- The visible disc on the side of a baler model's knotter. It is also the crank that lifts the needles.
- Datum: the knotter shaft's axis, at the outer face of its bearing.
- Shaft: 2.0 mm, knurled, ending 4.0 mm out.
- Lift rod: eyes 31.4 mm apart, inner face 4.15 mm out. It turns on a pin whose shoulder seats 4.0 mm out and whose knurled tip is 1.2 mm across and 2.4 mm long.
- The rod's other end pulls an arm of 15.1 mm radius. That arm's pivot is 21.8 mm behind and 21.0 mm below the shaft. It must swing about 74 degrees for each full turn.
- A post on the stand comes to 12.0 mm from the axis.
- Load: a 10 N finger on a needle, 25.8 mm from the pivot.
- 10,000 a year, for indoor use.

The throw comes first. With the pin 8.68 mm off centre, the distance from shaft to arm end runs from 31.4 − 8.68 to 31.4 + 8.68 mm. The arm then swings from 46.7 to 120.5 degrees off the line between the pivots: 74 degrees.

A finger on a needle puts 10 × 25.8 = 258 N mm on the arm. At its quickest the arm turns about 0.77 degrees for each degree of the disc, so the disc sees up to 258 × 0.77, about 200 N mm. Die-cast zinc holds the knurls under that load, and painted it looks like the full-size part.

The disc is 23 mm across, 0.5 mm inside the post. The web is 1.5 mm thick, with a deeper stepped rim for looks. The hub starts 0.2 mm off the bearing and ends flush with the shaft, so the rod passes over both with 0.15 mm to spare.

A 1.5 mm web is too thin for the pin, so a 2.8 mm boss deepens it to 3 mm. Both bores are drilled right through, 0.05 mm under their steel.

CAD program (CadQuery, mm):

```python
"""Clutch disc, drawn on the knotter shaft's axis: x to the rear, y up, z outward.

z = 0 is the hub's inner end, 0.2 mm out from the bearing's face.
"""

from math import cos, radians, sin
import cadquery as cq

SMALL_SEAT = 1.15
CROSS = (25.5, 51.3)  # the shaft that drives the knotter shaft by a pair of gears; to the rear of the baler's axle, and above it
KNOTTER_MODULE = 0.6
CROSS_TEETH = 13
KNOTTER_TEETH = 20
KNOTTER_ANGLE = 256.5
KNOTTER = tuple(c + KNOTTER_MODULE * (CROSS_TEETH + KNOTTER_TEETH) / 2 * f(radians(KNOTTER_ANGLE)) for c, f in zip(CROSS, (cos, sin)))
KNOTTER_SEAT = 1.95
DISC_D, DISC_Y, DISC_PIN = 23, (-16.8, -20.6), (30, 36.3)

DISC_THROW = (DISC_PIN[0] - KNOTTER[0], DISC_PIN[1] - KNOTTER[1])
DISC_FACE = DISC_Y[0] - DISC_Y[1]

r = DISC_D / 2
disc = (
    cq.Workplane("XZ")
    .polyline([
        (0, 0), (2.6, 0), (2.7, 1.8), (r - 2.4, 1.8), (r - 2.2, 0.2), (r, 0.2), (r, 2.2),
        (r - 1.3, 2.3), (r - 1.6, 3.3), (2.4, 3.3), (2.2, DISC_FACE), (0, DISC_FACE),
    ])
    .close()
    .revolve(360, (0, 0, 0), (0, 1, 0))
)
disc = disc.edges(cq.selectors.NearestToPointSelector((0, 0, 2.2))).fillet(0.4)
disc = disc.edges("%CIRCLE").filter(lambda e: abs(e.radius() - (r - 1.6)) < 0.01).fillet(0.5)

pin = cq.Workplane("XY", origin=(0, 0, 0.8)).center(*DISC_THROW).circle(2.8 / 2).extrude(DISC_FACE - 0.8)

result = (
    disc.union(pin)
    .faces(">Z").workplane(origin=(0, 0, DISC_FACE))
    .hole(KNOTTER_SEAT)
    .faces(">Z").workplane(origin=(0, 0, DISC_FACE))
    .pushPoints([DISC_THROW])
    .hole(SMALL_SEAT)
)
```
